This piece closes the rear of a small tracked dredging robot's chassis and ties its two track frames together. Heights count from the ground, widths from the middle.

- The track frames' inner faces stand at ±241. Each takes two M8 bolts at heights 85 and 205, 22 ahead of the piece's rear face.
- Two 40 × 40 aluminium rails, centred at ±214 and from 280 to 320 high, end flush with the rear face and are welded to it.
- A slurry hose, 112 across, passes over the middle. Its axis is about 310 high and 40 to the right there, climbs rearward, and shifts as the robot's head lifts.
- Gearboxes come to within 45 of the rear face.
- Worst load: the 138 kg robot on one track, half of it here, so 700 N upward, 84 outside the frame's face.
- Wet, gritty use; low mass matters. 40 a year.

The load turns each frame joint with 700 N × 84 mm = 59 N m. Over bolts 120 apart that is 490 N each, which a bent sheet can take, so the piece is one laser-cut plate of 3 mm 5052-H32, weldable to the rails.

Each side is bent forward into a flange 36 deep with two 9 mm holes. The flanges' outer faces lie at ±241, and their tips stay 9 clear of the gearboxes. The upper corners are notched, so that the plate meets each rail from below and along its inner side, and can be welded on both.

The top edge dips to 225 in the middle as a saddle for the hose, with corners rounded to 50. Below it, a slot of 150 × 70 and two windows of 96 × 120 take out about 0.25 kg. They leave a bar 30 high under the saddle and webs 27 wide between them. The free cut edges are broken by 0.3, since hands reach in here.

The part in CadQuery (millimetres):

```python
"""Rear plate. Drawn lying down: x points to the robot's left, y is the height above the ground, and z runs forward from the rear face."""

import math

import cadquery as cq

SIDES = (1, -1)  # left, right
CLEAR = {3: 3.4, 4: 4.5, 5: 5.5, 6: 6.6, 8: 9, 10: 11, 12: 13.5}
EDGE_BREAK = 0.3  # on the open cut edges of the pieces that are too large to tumble


def flange(x, low, high, t, height):
    """Bend and flange, turned up 90 degrees at radius t from the edge at x of a sheet that lies on z = 0."""
    c = math.sqrt(0.5)
    bend = (
        cq.Workplane("XZ", origin=(x, low, 0))
        .moveTo(0, t)
        .threePointArc((t * c, 2 * t - t * c), (t, 2 * t))
        .lineTo(2 * t, 2 * t)
        .threePointArc((2 * t * c, 2 * t - 2 * t * c), (0, 0))
        .close()
        .extrude(low - high)
    )
    wall = (
        cq.Workplane("XY", origin=(x + t, low, 2 * t))
        .box(t, high - low, height - 2 * t, centered=False)
        .edges("|Z or (|Y and >Z)")
        .chamfer(EDGE_BREAK)
    )
    return bend.union(wall)


FRAME_X = 241
FRAME_BOLT_Z = (85, 205)
PLATE_T, CROSS_FLANGE, CROSS_BOLT_IN, CROSS_LOW = 3, 36, 22, 68
RAIL = 40
RAIL_X = 194
RAIL_Z = 280
CROSS_HIGH = 222  # the top of the side flanges
SADDLE_Z = 225  # the hose rises through the saddle

half, top = FRAME_X - 2 * PLATE_T, RAIL_Z + RAIL

# corners (x, y) or (x, y, radius)
low = [(150, 100, 20), (185, CROSS_LOW, 10)]
left = [
    *low,
    (half, CROSS_LOW),
    (half, CROSS_HIGH),
    (half - 8, RAIL_Z),
    (RAIL_X, RAIL_Z),
    (RAIL_X, top),
    (165, top, 20),
    (70, SADDLE_Z, 50),
]

plate = (
    cq.Workplane("XY")
    .polyline([c[:2] for c in left] + [(-c[0], c[1]) for c in left[::-1]])
    .close()
    .extrude(PLATE_T)
)
for x, y, r in [c for c in left if len(c) > 2]:
    for s in SIDES:
        corner = cq.selectors.NearestToPointSelector((s * x, y, PLATE_T / 2))
        plate = plate.edges("|Z").edges(corner).fillet(r)

windows = (
    cq.Workplane("XY")
    .pushPoints([(150, 180), (-150, 180)])
    .rect(96, 120)
    .extrude(PLATE_T)
    .edges("|Z")
    .fillet(30)
)
slot = cq.Workplane("XY").center(0, 160).slot2D(150, 70).extrude(PLATE_T)
plate = plate.cut(windows).cut(slot)

# every cut edge but those that run into the bends
plate = (
    plate.faces("|Z")
    .edges()
    .filter(lambda edge: abs(edge.Center().x) < half - 1)
    .chamfer(EDGE_BREAK)
)

side = flange(half, CROSS_LOW, CROSS_HIGH, PLATE_T, CROSS_FLANGE)
bolts = (
    cq.Workplane("YZ")
    .pushPoints([(z, CROSS_BOLT_IN) for z in FRAME_BOLT_Z])
    .circle(CLEAR[8] / 2)
    .extrude(FRAME_X + 1, both=True)
)

result = plate.union(side).union(side.mirror("YZ")).cut(bolts)
```
